Behind a small hatch in a robot's side, staff find the charging socket and a knob that releases the brakes. One bracket carries both. It hangs under the deck, and its outer face stands upright, facing the hatch. The datum is the port's middle on that face, seen from outside: right and up are positive.

- Deck underside: 46 up. It has two M4 nuts, 70 apart, 21 behind the face.
- Charging socket: body 23.5 mm, middle at (18, 0), flange 26 x 31, M3 screws at (27.5, -12) and (8.5, 12).
- Knob shaft: 12 mm, at (-16, 7). It turns by hand with 0.9 Nm, and its front bearing is here.
- Release mechanism behind the face: two M4 standoffs of 7.1 mm, at (-40, 23) and (-40, -9).
- The hatch is held by two 6 mm magnets that land at (±42, 0).
- Dry rooms, many hands; 20 a year.

The magnets settle the material: the face must be steel where they land. DC01 sheet of 2 mm, cut by laser and bent once, gives an angle whose foot goes under the deck, with two 4.5 mm holes.

The face is 98 mm wide, so both magnets land fully on it, with 4 mm to spare at each side. It ends 22 mm below the port's middle, past the socket flange's 15.5.

Socket, shaft and mechanism share one flat face, so a single cut places them to each other. The socket passes a 24 mm hole. The shaft runs in a 12.3 mm hole straight in the sheet: slow turning by hand needs no bush.

The M3 threads are tapped in the sheet, which gives four turns, enough for a socket flange. After tapping, the bracket is tumbled to take off sharp edges, and zinc plated.

The model, in FreeCAD:

```python
"""Charge bracket. The port's middle on the outer face is at (240, 0, -46); seen from outside, y points right and z up. The deck's underside is z = 0."""

import math
import FreeCAD as App
import Part
from FreeCAD import Vector

DECK_Z = 275
PORT_X = 240
PORT_Z = 229
PORT_W = 98
PORT_HOLE = 24
XLR_Y = 18
XLR_HOLES = (19, 24)
STEEL = 2
BEND_R = {1.5: 1.5, 2: 2, 3: 4}  # inside radius by thickness
RELEASE_Y = -16
RELEASE_Z = 236
RELEASE_SHAFT = 12
RELEASE_PLAY = 0.3
RELEASE_SCREWS = [(-24, 16), (-24, -16)]


def through(spot, normal, d, deep=4.0):
    """A cutter square to a plane, to both sides of it."""
    return Part.makeCylinder(d / 2, 2 * deep, spot - normal * deep, normal)


CLEAR = {2: 2.4, 3: 3.4, 4: 4.5, 5: 5.5, 6: 6.6}
STANDOFF_HOLE = {3: 4.2, 4: 7.1}
SIDES = (1, -1)


def sized(spots, d):
    return [(x, y, d) for x, y in spots]


PORT_BRACKET_SPOTS = [(PORT_X - 21, side * 70 / 2) for side in SIDES]
XLR_SCREWS = [(way * XLR_HOLES[0] / 2, -way * XLR_HOLES[1] / 2) for way in SIDES]
CHARGE_HOLES = [(XLR_Y, 0, PORT_HOLE)] + [
    (RELEASE_Y + y, RELEASE_Z - PORT_Z + z, d) for y, z, d in [(0, 0, RELEASE_SHAFT + RELEASE_PLAY), *sized(RELEASE_SCREWS, STANDOFF_HOLE[4])]
]
CHARGE_TAPS = [(XLR_Y + y, z) for y, z in XLR_SCREWS]
holes = CHARGE_HOLES + sized(CHARGE_TAPS, 3)

x, z = PORT_X - STEEL / 2, PORT_Z - DECK_Z
start, end = PORT_X - 28, z - 22
side = -PORT_W / 2
inner = BEND_R[STEEL]
outer = inner + STEEL
bend_x, bend_z = PORT_X - outer, -outer  # middle of the bend


def on_bend(radius, angle):
    a = math.radians(angle)
    return Vector(bend_x + radius * math.cos(a), side, bend_z + radius * math.sin(a))


section = Part.Wire([
    Part.makeLine(Vector(start, side, 0), on_bend(outer, 90)),
    Part.Arc(on_bend(outer, 90), on_bend(outer, 45), on_bend(outer, 0)).toShape(),
    Part.makeLine(on_bend(outer, 0), Vector(PORT_X, side, end)),
    Part.makeLine(Vector(PORT_X, side, end), Vector(PORT_X - STEEL, side, end)),
    Part.makeLine(Vector(PORT_X - STEEL, side, end), on_bend(inner, 0)),
    Part.Arc(on_bend(inner, 0), on_bend(inner, 45), on_bend(inner, 90)).toShape(),
    Part.makeLine(on_bend(inner, 90), Vector(start, side, -STEEL)),
    Part.makeLine(Vector(start, side, -STEEL), Vector(start, side, 0)),
])
bracket = Part.Face(section).extrude(Vector(0, PORT_W, 0))

cutters = [through(Vector(px, py, 0), Vector(0, 0, 1), CLEAR[4]) for px, py in PORT_BRACKET_SPOTS]
cutters += [through(Vector(x, y, z + up), Vector(1, 0, 0), d) for y, up, d in holes]

result = bracket.cut(cutters)
Part.show(result)
```
